This conductor links one phase of three breakers: 63 A continuous, 50,000 pieces a year. Its three outlets must share one plane, but its long run lies 8 mm in front of them.

Datum: middle outlet, at the housing's underside; x along the row, y rearward, z up.
- M4 clamp screws at x = −45, 0, 45, y = 0, z = −9.4. They stop the travel. Mouths 9.5 wide, open down to z = −15.4.
- Housing slots 8.4 × 1.62 at the same x, floor top at z = 1.
- Cover channel at y = −8, roof at z = 18.2, with ribs 1.42 apart that each give 0.05. A key 1.3 wide and 1.3 deep hangs from the roof at x = 0.
- Lifting posts, tops at z = 11.45, x = −11 to −6 and 34 to 39.
- Insulating barriers end at z = 5.5 between run and outlets; stay 1.5 below them.

Fitting pushes each outlet home with 22 N; on removal each post may push up with 33 N. In a fault, 1.25 N/mm acts sideways on the run.

Roof and posts leave 6.75 mm of height, and the ribs call for 1.52 mm strip. A 6.7 mm spine then gives 10.2 mm², or 6.2 A/mm² at 63 A. I take half-hard copper ETP, stamped and bent in a progressive die.

The three stems must cross 8 mm between the floor at z = 1 and a ceiling at z = 4. Two 90° bends put the crossing at z = 1.55 to 3.07. Their inside radius is 1.25 mm, which leaves 4 mm of flat for the tool. The middle stem takes about 33 N from the posts; at 8 mm that is 264 / 2.31 = 114 MPa, against a proof stress of 180.

Each fork head is 7.8 mm wide, so it passes the housing slot. Its 4.6 mm slot runs 6.3 mm up and meets the screw. The prong tips are rounded and their front edge is bevelled, to find the terminal.

The key's notch sits over the middle stem, where the copper is deepest. The 3 mm root radii end where the posts begin.

CAD program (CadQuery, mm):

```python
"""Comb L1."""

import cadquery as cq

DEVICES = 3
DEVICE_PITCH = 45
DEVICE_X = [(i - (DEVICES - 1) / 2) * DEVICE_PITCH for i in range(DEVICES)]
LENGTH, DEPTH, HEIGHT, COVER_T = 130, 13, 19.5, 1.3
RIM_Z = HEIGHT - COVER_T
SIDE_T = 0.8
PLAY = 0.3
COVER_PLAY = 0.05
SKIRT_INSET = SIDE_T + COVER_PLAY
SKIRT_T = 0.85
CHANNEL_W = 1.6
KEY_W, KEY_H = 1.3, 1.3
COPPER_T = 1.52
FORK_L, HEAD_W, NECK_W, HEAD_L, SHOULDER_L = 13.7, 7.8, 6, 6.2, 1.9
SLOT_W, SLOT_L = 4.6, 6.3  # astride an ISO 261 M4 terminal screw
TIP_R, SHOULDER_R = 0.76, 2
TIP_LEAD_L, TIP_LEAD = 0.7, 0.2
SPINE_H, ROOT_R, BEND_R = 6.7, 3, 1.25  # 10.2 mm2 a spine
SPINE_PITCH = DEPTH / 2 - SKIRT_INSET - SKIRT_T - CHANNEL_W / 2
SPINE_Z = RIM_Z - SPINE_H
SPINE_END = DEVICE_X[-1] + NECK_W / 2
CRANK_Z = 0.3  # start of the lower bend
COMB_L1 = 2 * SPINE_PITCH


def comb(crank):
    """One phase. The origin lies in the middle fork, where it leaves the housing."""
    head_z = HEAD_L - FORK_L
    neck_z = head_z + SHOULDER_L
    front = cq.Workplane("XZ", origin=(0, DEPTH, 0))
    box = cq.selectors.BoxSelector
    nearest = cq.selectors.NearestToPointSelector

    side = [(HEAD_W / 2, -FORK_L), (HEAD_W / 2, head_z), (NECK_W / 2, neck_z), (NECK_W / 2, SPINE_Z)]
    fork = (
        front.polyline(side + [(-x, z) for x, z in reversed(side)]).close().extrude(2 * DEPTH)
        .cut(front.center(0, -FORK_L).slot2D(2 * SLOT_L, SLOT_W, 90).extrude(2 * DEPTH))
        .edges("|Y")
        .edges(box((-HEAD_W, -DEPTH, head_z - PLAY), (HEAD_W, DEPTH, neck_z + PLAY)))
        .fillet(SHOULDER_R)
        .edges("|Y and <Z").fillet(TIP_R)
    )

    outline = front.center(0, SPINE_Z + SPINE_H / 2).rect(2 * SPINE_END, SPINE_H).extrude(2 * DEPTH)
    for x in DEVICE_X:
        outline = outline.union(fork.translate((x, 0, 0)))
    outline = (
        outline.edges("|Y")
        .edges(box((DEVICE_X[0], -DEPTH, SPINE_Z - PLAY), (DEVICE_X[-1], DEPTH, SPINE_Z + PLAY)))
        .fillet(ROOT_R)
    )
    # Notch for the cover's key, with a rounded mouth
    outline = (
        outline.cut(front.center(0, RIM_Z).slot2D(2 * KEY_H + KEY_W, KEY_W, 90).extrude(2 * DEPTH))
        .edges("|Y")
        .edges(box((-KEY_W, -DEPTH, RIM_Z - PLAY), (KEY_W, DEPTH, RIM_Z + PLAY)))
        .fillet(TIP_R)
    )

    # Two bends carry the stems from the spine's channel to the plane of the forks
    t = COPPER_T / 2
    middle = CRANK_Z + BEND_R + t
    top, bottom = middle + t, middle - t
    strip = (
        cq.Workplane("YZ", origin=(-LENGTH / 2, 0, 0))
        .polyline([
            (t, -HEIGHT), (t, top), (t - crank, top), (t - crank, HEIGHT),
            (-t - crank, HEIGHT), (-t - crank, bottom), (-t, bottom),
            # The punch rolls the front of each tip over into a lead-in
            (-t, TIP_LEAD_L - FORK_L), (TIP_LEAD - t, -FORK_L), (TIP_LEAD - t, -HEIGHT),
        ])
        .close()
        .extrude(LENGTH)
        .edges(nearest((0, t, top)) + nearest((0, -t - crank, bottom)))
        .fillet(BEND_R + COPPER_T)
        .edges(nearest((0, -t, bottom)) + nearest((0, t - crank, top)))
        .fillet(BEND_R)
    )
    return outline.intersect(strip)


result = comb(COMB_L1)
```
